The mast of a walk-behind survey cart stands on two of these, 120 mm apart and leaning back 13 degrees. Measured along the mast from the middle of its foot block, that block reaches from −55 to 55 mm and is bored 25.5 mm, with M8 bolts from the side at −35 and 40. Two further blocks, also bored 25.5 mm, sit at 158 to 190 and 500 to 532, each with an M5 screw from front to back through its middle. Another M5 screw at 460 holds an instrument. Someone leaning on the handlebar presses down with 150 N, 144 mm behind the point where the mast leaves its foot and up to 295 mm to one side. It lives outdoors, and 4 are needed a year.

The 25.5 mm bores call for standard 25.4 mm tube. I take 6061-T6 with a 1.6 mm wall, sawn to 587 mm so that it ends flush with the foot block below and the top block above. A jig places the cross holes, and the bare alloy stands the weather.

Where the pair leaves the foot it carries 150 x 0.144 = 21.6 N m, 10.8 N m each, which gives 16 MPa in the full section. The 8.5 mm bolt holes run sideways and so lie on the neutral axis of this bending. The 5.5 mm screw holes at 174, 460 and 516 mm run front to back and cut the most stressed wall. At the lowest of them the moment is down to 8.8 N m and the stress is about 19 MPa. Pressed at one side, the load adds 150 x 0.295 = 44 N m sideways, at most 33 MPa above the foot. This bending does stress the walls that the 8.5 mm holes cut. At the upper ones, 15 mm down inside the foot, it makes up to 59 MPa if the block has taken none of it yet, and the bending from front to back adds at most 17 MPa. Tripled for jolts the sum is 228 MPa, against a yield of about 275 MPa.

CAD program (CadQuery, mm):

```python
"""Outer tube."""

import cadquery as cq

CLEAR = {3: 3.4, 4: 4.5, 5: 5.5, 6: 6.6, 8: 8.5, 10: 11, 12: 13}
TUBE_D = 25.4
TUBE_WALL = 1.6
BLOCK_H = 32
FOOT_H, FOOT_BOLTS = 110, (-35, 40)
SLIDE_Z = 158
GUIDE_Z = 500
CLIP_Z = 460

low, high = -FOOT_H / 2, GUIDE_Z + BLOCK_H

foot_holes = (
    cq.Workplane("YZ")
    .pushPoints([(0, z) for z in FOOT_BOLTS])
    .circle(CLEAR[8] / 2)
    .extrude(TUBE_D, both=True)
)
block_holes = (
    cq.Workplane("XZ")
    .pushPoints([(0, z) for z in (SLIDE_Z + BLOCK_H / 2, CLIP_Z, GUIDE_Z + BLOCK_H / 2)])
    .circle(CLEAR[5] / 2)
    .extrude(TUBE_D, both=True)
)

result = (
    cq.Workplane("XY")
    .workplane(offset=low)
    .circle(TUBE_D / 2)
    .circle(TUBE_D / 2 - TUBE_WALL)
    .extrude(high - low)
    .cut(foot_holes)
    .cut(block_holes)
)
```
